The pilot straps a battery to a quadcopter's flat deck, and it must neither slide nor rest on screw heads. Design the layer between them. Datum: deck centre, y toward the tail, mm; everything is mirrored about x = 0.

- Deck: 30 wide or more up to y = ±24.
- Screw heads, 5.7 wide and 1.65 high, at (±12, ±27).
- Deck windows to keep open, by corners: (1.3, 2) (4, 2) (11, 16) (6.7, 23.3) (1.3, 16.5), also mirrored about y = 0; (7.6, 0) (12.5, ±10); (1.2, 29.5) (4.8, 25) (7.2, 28.5) (8.2, 35) (5.5, 40.5) (1.2, 35).
- More windows start at the lines (0, -22.3) to (8, -34.3) and (10.3, 41) to (1.2, 51.5).
- Load: 24 N from battery and camera.
- Outdoors, damp, sun.
- 3,000 a year.

Grip and height settle this piece. EPDM rubber grips the pack and stands sun and rain. At 2 mm it rises 0.35 mm above the 1.65 mm screw heads, so the battery lies on rubber.

It is cut from self-adhesive sheet with a steel-rule die, outline and windows in one stroke. The deck's windows are repeated in the pad, because rubber left across them would add mass and show a sticky underside that collects grit.

The middle is 30 mm wide. At y = -23.5 and 23.6 it steps in to pass between the screw heads, with at least 0.35 mm to each. The front has a V notch along the nose window, and the rear tapers to a point between the tail windows. Most outer corners are rounded 0.8 mm.

CAD program (build123d, mm):

```python
"""Battery pad."""

import math
from build123d import *

PAD_T = 2
CORNER = 1.1  # least corner radius of the windows, as in the deck
DECK_LEAF = [(1.3, 2, CORNER), (4, 2, CORNER), (11, 16, CORNER), (6.7, 23.3, CORNER), (1.3, 16.5, 2)]
DECK_WEDGE = [(7.6, 0, 2), (12.5, -10, CORNER), (12.5, 10, CORNER)]
DECK_CELL = [(1.2, 29.5, 2), (4.8, 25, CORNER), (7.2, 28.5, 2), (8.2, 35, 2), (5.5, 40.5, CORNER), (1.2, 35, 2)]
PAD_HALF = [(0, -22.8, 0.8), (4, -28, 0.8), (8.6, -28, 0.8), (8.8, -23.5, 3), (15, -23.5, 0.8), (15, 23.6, 0.8), (8.8, 23.6, 3), (8.8, 29.5, 2), (10.2, 32, 2), (10, 41, 1), (0, 52, 0.8)]


def outline(corners):
    """A face through corners (x, y, radius)."""
    rounds = []
    for before, (x, y, r), after in zip(corners[-1:] + corners[:-1], corners, corners[1:] + corners[:1]):
        at = Vector(x, y)
        a, b = (Vector(*before[:2]) - at).normalized(), (Vector(*after[:2]) - at).normalized()
        half = math.radians(a.get_angle(b)) / 2
        reach = r / math.tan(half)
        rounds.append((at + a * reach, at + (a + b).normalized() * (r / math.sin(half) - r), at + b * reach) if r else (at, None, at))
    edges = []
    for (start, middle, end), following in zip(rounds, rounds[1:] + rounds[:1]):
        edges += [Edge.make_three_point_arc(start, middle, end)] if middle else []
        edges += [Edge.make_line(end, following[0])]
    face = Face(Wire(edges))
    return face if face.normal_at().Z > 0 else -face


def flipped(corners, sx=-1, sy=1):
    return [(sx * x, sy * y, r) for x, y, r in corners]


def whole(half):
    """Both sides of a half outline on +x; an end on the axis with no radius is no corner."""
    return [c for c in half if c[0] or c[2]] + [c for c in flipped(half[::-1]) if c[0]]


def pair(corners):
    return [outline(corners), outline(flipped(corners))]


def four(corners):
    return pair(corners) + pair(flipped(corners, 1, -1))


def deck_windows():
    """The windows that the deck and the battery pad share."""
    return four(DECK_LEAF) + pair(DECK_WEDGE) + pair(DECK_CELL)


with BuildPart() as pad:
    with BuildSketch():
        add(outline(whole(PAD_HALF)))
        add(deck_windows(), mode=Mode.SUBTRACT)
    extrude(amount=PAD_T)

result = pad.part
```
